Four planet gears in a conveyor roller's gearbox turn on pins that stand out of a rotating carrier, and this part must keep the gears on the pins and tie the pins' free ends together. Measured from the carrier's 30 mm face, the 3 mm m6 pins stand 13.5 mm high, 90° apart on an 11.2 mm radius; the gears are 11 mm long, 11.2 mm over the tips and 8 mm at the roots, and need 0.4 mm of end play. A sun gear 14 mm over its tips enters through the middle, a fixed ring gear leaves 31.3 mm of diameter, and a steel thrust washer, 15 mm inside and 21 mm outside, lies 14.5 mm from the face; each pin carries up to 62 N, the greased gears may reach 105 °C, and we build 50,000 a year.

The gears need a lid at a fixed distance, so a plate and four pillars are moulded as one piece in PA6-GF30, which bears 105 °C. The pillars land on the carrier. However hard the cage is pressed on, its 4.8 mm pads stay 11.4 mm from the carrier and leave the 11 mm gears their 0.4 mm.

Each pin hole has six flats 2.94 mm apart and corners at 3.2 mm. The pin crushes only the flats, and the corners give the plastic somewhere to go. The 2.2 mm plate ends 14 mm from the carrier, so the pins stop 0.5 mm below its surface. The washer overlaps them and would otherwise rub on their ends.

The pillars are 1.8 mm thick at the plate, with 1° of draft, and are hollowed to clear the gear tips by 0.5 mm. A 16 mm eye clears the sun by 1 mm, and the 30 mm outside clears the ring by 0.6 mm. Each pillar's end has a slit, 1.2 mm wide and 4 mm deep.

The model, in CadQuery:

```python
"""Second cage. The carrier's face is at z = 0, and the pins point toward -z."""

import math
import cadquery as cq

MODULE = 0.7
SUN = 18
PLANET = 14
PLANETS = 4
ORBIT = MODULE * (SUN + PLANET) / 2
PLANET2_L = 11
PLANET_PLAY = 0.2
CARRIER_D = 30
CAGE_PLATE, CAGE_WALL, CAGE_CLEAR, CAGE_EYE, CAGE_SLIT = 2.2, 1.8, 12.2, 16, (1.2, 4)
CAGE_HOLE = 2.94, 3.2  # flats and corners: the pin crushes the flats
CAGE_PAD_D, CAGE_PAD = 4.8, 0.4  # the planets run on these pads
DRAFT = 1


def rod(d, start, end, draft=0):
    """A round length; with draft it narrows from start to end."""
    end_r = d / 2 - abs(end - start) * math.tan(math.radians(draft))
    return (
        cq.Workplane("XZ")
        .polyline([(0, start), (d / 2, start), (end_r, end), (0, end)])
        .close()
        .revolve(360, (0, 0), (0, 1))
    )


def hexagon(flats, corners, start, end):
    outline = cq.Workplane("XY").workplane(offset=start)
    return (
        outline.polygon(6, flats / math.cos(math.radians(30)))
        .extrude(end - start)
        .intersect(outline.circle(corners / 2).extrude(end - start))
    )


def around(part, radius, start_angle=0):
    """One copy of the part per planet, turned to face outwards."""
    return (
        cq.Workplane("XY")
        .polarArray(radius, start_angle, 360, PLANETS)
        .eachpoint(lambda loc: part.val().moved(loc))
    )


planet_l = PLANET2_L

room = planet_l + 2 * PLANET_PLAY + CAGE_PAD
hole = hexagon(*CAGE_HOLE, -room - CAGE_PLATE, 0)

plate = (
    rod(CARRIER_D, -room, -room - CAGE_PLATE)
    .cut(rod(CAGE_EYE, -room, -room - CAGE_PLATE))
    .union(around(rod(CAGE_PAD_D, -room, -room + CAGE_PAD), ORBIT))
    .cut(around(hole, ORBIT))
)

walls = (
    rod(CARRIER_D, -room, 0, DRAFT)
    .cut(rod(CARRIER_D - 2 * CAGE_WALL, -room, 0, -DRAFT))
    .cut(around(rod(CAGE_CLEAR, -room, 0, -DRAFT), ORBIT))
)

slit_w, slit_depth = CAGE_SLIT
slit_end = slit_w / 2 - slit_depth * math.tan(math.radians(DRAFT))
slit = (
    cq.Workplane("YZ")
    .polyline(
        [
            (-slit_w / 2, 0),
            (-slit_end, -slit_depth),
            (slit_end, -slit_depth),
            (slit_w / 2, 0),
        ]
    )
    .close()
    .extrude(3 * CAGE_WALL / 2, both=True)
)

result = plate.union(walls).cut(around(slit, CARRIER_D / 2, 180 / PLANETS))
```
